- Closes the front and underside of a hood over the brushes that take welding current off a turning shaft.
- Datum: shaft axis, on the pedestal's outer wall.
- It joins a 1.5 mm sheet wrap that forms sides and round top: inside width 152 mm, top a half circle of 76 mm radius about a point 42.5 mm above the axis, straight sides down to 100 mm below it. The wrap ends 91 mm from the wall; a 2 mm rim lies on the wall.
- Live parts reach 78 mm from the wall.
- A 16 mm lead leaves downward, 61 mm to the right as one faces the wall and 30 mm out from it, in a grommet for a 22 mm hole.
- The brushes give off heat and dust. Spatter falls from above.
- Yearly: 60.

Face and floor meet at the lower front edge, so I make both from one blank of 1.5 mm DC01, laser-cut and folded once. That saves a seam. It is then welded into the wrap and powder coated with it.

The face follows the wrap's inside, 152 mm wide with a round top of 76 mm radius, and lies flush with its front edge. Its inner side is 89.5 mm from the wall, which leaves 11.5 mm to the live parts.

All openings are in the floor, where falling spatter can't enter. Eight slots of 6 x 60 mm at 13 mm pitch give about 2800 mm² for air, and let brush dust drop out. They are set off to one side to make room for the lead's 22 mm hole, which keeps 16.5 mm from the last slot. The floor ends at the rim, 2 mm from the wall.

The part in build123d (millimetres):

```python
"""Brush hood face."""

import math
from collections import namedtuple
from build123d import *

def row(count, pitch, middle=0):
    return [middle + (k - (count - 1) / 2) * pitch for k in range(count)]


def pair(half, middle=0):
    return (middle - half, middle + half)


LEAD_HOLE = 22
SHEET = 1.5
Hood = namedtuple("Hood", "width bottom top radius depth")
TAIL_HOOD = Hood(155, -100, 120, 77.5, 91)
RIM_T = 2
LEAD_WAY = (61, 30)
WAY = {"+x": (1, 0, 0), "-x": (-1, 0, 0), "+y": (0, 1, 0), "-y": (0, -1, 0), "+z": (0, 0, 1), "-z": (0, 0, -1)}
CENTRE, CUT = [(0, 0)], Mode.SUBTRACT
UNDER = (Align.CENTER, Align.CENTER, Align.MAX)


def spots(way, level, points=CENTRE):
    """Places on the face at level that looks along way; each point gives the other two of x, y and z."""
    k = "xyz".index(way[1])
    return [Plane((*p[:k], level, *p[k:]), z_dir=WAY[way]).location for p in points]


def holes(way, level, points, d, depth):
    """Plain holes into the face at level."""
    with Locations(*spots(way, level, points)):
        Cylinder(d / 2, depth, align=UNDER, mode=CUT)


def outline(corners, plane=Plane.XY):
    """A sketch through corners (a, b), or (a, b, radius) where one is rounded."""
    points, runs = [Vector(*c[:2]) for c in corners], []
    for k, corner in enumerate(corners):
        here = points[k]
        if len(corner) < 3 or not corner[2]:
            runs.append([here])
            continue
        back, on = (points[k - 1] - here).normalized(), (points[(k + 1) % len(points)] - here).normalized()
        half, r = math.radians(back.get_angle(on)) / 2, corner[2]
        runs.append([here + back * r / math.tan(half), here + (back + on).normalized() * (r / math.sin(half) - r), here + on * r / math.tan(half)])
    with BuildSketch(plane) as sketch:
        with BuildLine():
            for before, run in zip(runs[-1:] + runs, runs):
                if (run[0] - before[-1]).length > 1e-6:
                    Line(before[-1], run[0])
                if len(run) > 1:
                    ThreePointArc(*run)
        make_face()
    return sketch.sketch


def oblong(first, second, radius=0):
    return [(first[0], second[0], radius), (first[1], second[0], radius), (first[1], second[1], radius), (first[0], second[1], radius)]


def prism(axis, span, corners, mode=Mode.ADD):
    """An outline in the other two of x, y and z, extruded along axis."""
    plane = {"x": Plane.YZ.offset(span[0]), "y": Plane.XZ.offset(-span[0]), "z": Plane.XY.offset(span[0])}[axis]
    extrude(outline(corners, plane), span[1] - span[0], dir=WAY["+" + axis], mode=mode)


def folded(axis, span, path, t, radius=None):
    """Bent sheet: path is one face of its section, and the metal lies to the left of it."""
    points, radius = [Vector(*p) for p in path], radius or t
    lefts = [Vector(a.Y - b.Y, b.X - a.X).normalized() for a, b in zip(points, points[1:])]
    near, far = [], []
    for p, a, b in zip(points, lefts[:1] + lefts, lefts + lefts[-1:]):
        turn, q = a.cross(b).Z, p + (a + b) * (t / (1 + a.dot(b)))
        bent = abs(turn) > 1e-6
        near.append((p.X, p.Y, bent * (radius + t * (turn > 0))))
        far.append((q.X, q.Y, bent * (radius + t * (turn < 0))))
    prism(axis, span, near + far[::-1])


def hood_plan(hood, out):
    half, top = hood.width / 2 + out, hood.top + out
    return [(half, hood.bottom - max(out, 0)), (half, top, hood.radius + out), (-half, top, hood.radius + out), (-half, hood.bottom - max(out, 0))]


def hood_face(hood):
    """The face of a hood, with its floor folded on."""
    half, knee = hood.width / 2 - SHEET, hood.bottom + 10
    folded("x", pair(half), [(knee, hood.depth), (hood.bottom, hood.depth), (hood.bottom, RIM_T)], SHEET)
    prism("z", (hood.depth - SHEET, hood.depth), [(x, max(y, knee), *r) for x, y, *r in hood_plan(hood, -SHEET)])


with BuildPart() as part:
    hood_face(TAIL_HOOD)
    holes("-y", TAIL_HOOD.bottom, [LEAD_WAY], LEAD_HOLE, SHEET)
    for x in row(8, 13, -15):  # vents
        prism("y", (TAIL_HOOD.bottom, TAIL_HOOD.bottom + SHEET), oblong(pair(3, x), (15, 75), 3), CUT)

result = part.part
```
